A drone's stabilised camera hangs under its chin, and rotor vibration would blur the picture. Four of these parts are the only mounts between the two; loose leads pass beside them.

- Above: the chin's wall, 1.2 mm thick, with a hole of 3.8 mm.
- Below: the camera's plate, 1.2 mm thick at its hole, also 3.8 mm, on the same axis.
- Distance between the facing surfaces: 3.8 mm.
- Hanging mass on all four: about 21 g.
- Rotors in hover: 6,800 rpm, or 113 Hz.
- The parts are fitted by hand from one side, without glue or tools that cut.
- They must hold in flight and in a dropped parcel.
- Air from 0 to 40 °C.
- Number: 400,000 a year.

To isolate 113 Hz, the hanging mass has to swing well below it, and 21 g is very little to work with. A solid plug would be stiffer, so I make a hollow bulb of soft silicone, 30 Shore A. The estimate is about 60 Hz on four, still to be tested.

The bulb is 5 mm across at its middle, with a wall of 0.6 mm. At each end a neck of 3.8 mm sits in its hole between two flanges of 5.4 mm. These overlap the edge by 0.8 mm and carry the pull in flight. The outer ends taper to 3.4 mm, so they can be drawn through the holes.

A 2.6 mm bore runs right through. It lets the ends squeeze in during fitting, and it lets the moulding be stripped off its core pin. Both ends are alike, so it can't be fitted upside down.

Alone, it wouldn't hold in a dropped parcel. A shock of 100 times gravity pulls with about 5 N on each part, or 0.85 MPa in the neck's 6 mm². That stretches so soft a silicone to about twice its length, and the flange folds into the open bore and slips out. So I ask the designer of the camera's plate for a catch. The housing of the camera's top motor is part of that plate and rises through a 17.2 mm hole in the chin, to 1 mm above it. On top goes a disc of aluminium 5052-H32, 23 mm across and 0.6 mm thick, with a hole for the leads. It weighs 0.6 g, and the motor's two screws hold it, 3.5 mm long instead of 3.

In flight the disc touches nothing, since the camera's weight stretches the parts by only 0.07 mm. In the shock it lands on the chin after 1 mm. At 60 Hz the four parts have 3 N/mm together, so each then pulls with 0.75 N. That is 0.12 MPa in the neck, a seventh of the load above; it stretches the neck by about an eighth, and the flange stays in place. The chin takes the other 18 N through the disc, which bends at about 50 MPa, under a third of its yield strength. That leaves room for the blow of landing.

The disc can't pass the chin's hole. So the bare plate is hung on the four parts first, and the camera with its motors is then screwed to it from above, through the disc, while the body over the chin is still open.

The model, in build123d:

```python
"""Damper. A hollow bulb of 30 Shore A. On four the gimbal swings at about 60 Hz, half the rotors' speed in hover"""

from build123d import *

WALL = 1.2
SIDES = (1, -1)
SEAM_HIGH = 42.5
PLATE_Z = 36.3
DAMPER_NECK = 3.8
DAMPER_BORE = 2.6
DAMPER_BULB = 3.8
DAMPER_H = SEAM_HIGH - PLATE_Z + 2 * WALL
CUT = Mode.SUBTRACT


def damper_room():
    """What the core pin forms: the bore, and the hollow of the bulb."""
    bore, waist = DAMPER_BORE / 2, DAMPER_H / 2 - 2 * WALL - 0.6
    side = [Edge.make_three_point_arc((bore, 0, -waist), (DAMPER_BULB / 2, 0, 0), (bore, 0, waist)),
            *Wire.make_polygon([(bore, 0, waist), (bore, 0, 20), (0, 0, 20), (0, 0, -DAMPER_H / 2), (bore, 0, -DAMPER_H / 2), (bore, 0, -waist)],
                               close=False).edges()]
    return Solid.revolve(Face(Wire(side)), 360, Axis.Z)


seat, neck, flange = DAMPER_H / 2 - 2 * WALL, DAMPER_NECK / 2, DAMPER_NECK / 2 + 0.8
with BuildPart() as damper:
    with BuildSketch(Plane.XZ):
        with BuildLine():
            for way in SIDES:
                Polyline([(r, way * (seat + z)) for r, z in ((neck + 0.2, -0.6), (flange, -0.5), (flange, 0), (neck, 0), (neck, WALL), (flange, WALL),
                                                             (flange, WALL + 0.4), (neck - 0.2, 2 * WALL), (0, 2 * WALL))])
            ThreePointArc((neck + 0.2, seat - 0.6), (DAMPER_BULB / 2 + 0.6, 0), (neck + 0.2, 0.6 - seat))
            Line((0, DAMPER_H / 2), (0, -DAMPER_H / 2))
        make_face()
    revolve(axis=Axis.Z)
    add(damper_room(), mode=CUT)

result = damper.part
```
